- Closes the open side of an upright dust duct and joins it to two air tubes, one above the other, in a robot vacuum's station.
- Duct: a trough 38 × 170 mm outside with end radii of 14 and a 2 mm wall. Its rim is the datum plane.
- Tubes: 30 × 32 mm outside with 10 mm corners at their ends, from which they widen by a draft of 0.6° a side, on the duct's centreline, with their middles 130 mm apart and each 20 mm from an end of the duct. They come square to the rim and end 1 mm inside it. They belong to two mouldings, which are screwed in place before the duct goes on: the lower to the bay's liner, on the station's base, and the upper to the dust bag's chamber, on the shelf that the base carries.
- A shelf opening 42 mm wide surrounds the duct; its front edge is 5 mm before the rim.
- Suction of 17 kPa, with dust and hair. All joints are permanent and airtight.
- Yearly need: 50,000.

This is a flat cover with two sockets, so I mould it in ABS, which welds to the duct and takes glue at the tubes.

The plate follows the duct's 38 × 170 outline and is 2.5 mm thick. Between the duct's walls it spans 34 mm; at 17 kPa a simply supported strip sees 0.75 × 0.017 × 34² / 2.5² = 2.4 MPa, which is little for ABS. The thickness also gives the glue a length to hold on. It leaves 2.5 mm to the shelf's edge.

Each socket is 31 × 33 mm with 10.5 mm corners, 0.5 mm a side over the tube's end. The tubes pass right through and end inside the duct, so squeezed-out glue isn't left across the bore.

The lid has to go over two tubes at once, and their distance runs through four mouldings (liner, base, shelf and chamber) and can be off by about 0.5 mm. At the lid's front face, 3.5 mm from the tubes' ends, the tubes' draft leaves 0.5 − 3.5 × tan 0.6° = 0.46 mm a side, so the sockets take up 0.9 mm. With 0.08 mm a side, enough for a film of glue, they would take up only 0.09 mm. There is still 0.2 mm between socket and locating rim. The glue is a gap-filling two-part acrylic that bridges 1 mm, because a tube may lie against one side of its socket.

A rim 1.2 mm thick and 1.8 high drops inside the duct's wall with 0.1 mm of play, and holds the lid in place for welding.

CAD program (build123d, mm):

```python
"""Riser lid, where it lies in the station: z is up, the duct's rim is the plane y = 379, and the tubes come from -y."""

from build123d import *

DRAFT = 0.6
DUST_X = 115
PORT_W, PORT_H, PORT_Z, PORT_END, BAG_INLET_Z = 26, 28, 82, 380, 212


def tile(w, h, *centres, r=0, turn=0):
    """Rectangles w by h about their centres, with corners of radius r."""
    with BuildSketch() as outline:
        with Locations(*(centres or [(0, 0)])):
            if 2 * r >= min(w, h):
                SlotOverall(max(w, h), min(w, h), rotation=turn + 90 * (h > w))
            elif r:
                RectangleRounded(w, h, r, rotation=turn)
            else:
                Rectangle(w, h, rotation=turn)
    return outline.sketch


ALONG_X = Plane.YZ                                            # outline in (y, z), extruded along x
ALONG_Y = Plane((0, 0, 0), x_dir=(1, 0, 0), z_dir=(0, -1, 0))  # outline in (x, z), extruded toward -y


def prism(outline, start, end, draft=DRAFT, along="z"):
    """The outline, true to size at start and narrowing by the draft toward end. Along x it lies in (y, z), along y in (x, z)."""
    plane, sign = {"x": (ALONG_X, 1), "y": (ALONG_Y, -1), "z": (Plane.XY, 1)}[along]
    foot, solids = plane.offset(sign * start), []
    way = plane.z_dir * sign * (end - start)
    for face in outline.faces():
        solid = Solid.extrude(foot * face, way)
        if draft:
            sides = [f for f in solid.faces() if abs(f.normal_at().dot(plane.z_dir)) < 0.5]
            solid = solid.draft(sides, Plane(foot.origin, z_dir=way), draft)
        solids.append(solid)
    return Part(solids)


def pad(outline, start, end, draft=DRAFT, along="z"):
    add(prism(outline, start, end, draft, along).solids())


def plate(outline, start, end, along="z"):
    """A pad without draft: thin, or of a bought part."""
    pad(outline, start, end, 0, along)


def port_outline(grow=0, z=PORT_Z):
    return tile(PORT_W + 2 * grow, PORT_H + 2 * grow, (DUST_X, z), r=8 + grow)


def riser_outline(grow=0):
    return tile(PORT_W + 12 + 2 * grow, BAG_INLET_Z - PORT_Z + PORT_H + 12 + 2 * grow, (DUST_X, (BAG_INLET_Z + PORT_Z) / 2), r=14 + grow)


with BuildPart() as lid:
    # the sockets are 0.5 mm a side over the tubes' ends, for error in the tubes' distance; gap-filling glue seals them
    plate(riser_outline() - port_outline(2.5) - port_outline(2.5, BAG_INLET_Z), PORT_END - 3.5, PORT_END - 1, "y")
    plate(riser_outline(-2.1) - riser_outline(-3.3), PORT_END - 1, PORT_END + 0.8, "y")

result = lid.part
```
